This is the body of a small air accumulator in a flying machine's pneumatic supply. It lies between two upright ears whose inner faces are 152 mm apart. An end cap closes each end airtight. Each cap takes 12 mm of length outside the tube and plugs 2 mm into it, and its diameters will be made to suit yours. There is room for 46 mm diameter.

We need at least 0.15 litre inside. The relief valve opens at 200 kPa, and every tank is proof tested at 300 kPa. Moist air condenses in it. Weight matters. 300 a year.

Length follows from the ears: 152 - 2 x 12 = 128 mm. What remains is a diameter that gives the volume, from a stock size.

A 45 x 1.5 mm tube has a 42 mm bore. Less the two plugs, 124 mm of it holds 0.17 litre. The next smaller choice, 40 x 1.5 mm, would hold 0.13 litre and miss the target.

Pressure hardly loads it: at proof the hoop stress is 0.3 x 21 / 1.5 = 4.2 MPa. The 1.5 mm wall is there to be welded to the caps. Aluminium 6061 welds well, stands the condensate and keeps the tube at about 71 g. It is sawn square to length, with no other work, since all ports can go in the caps.

CAD program (FreeCAD, mm):

```python
"""Tank tube."""

import FreeCAD as App
import Part
from FreeCAD import Vector

TANK_D = 45
TANK_WALL = 1.5
TANK_L = 128

base = Vector(0, 0, -TANK_L / 2)
tube = Part.makeCylinder(TANK_D / 2, TANK_L, base)
bore = Part.makeCylinder(TANK_D / 2 - TANK_WALL, TANK_L, base)

result = tube.cut(bore)
Part.show(result)
```
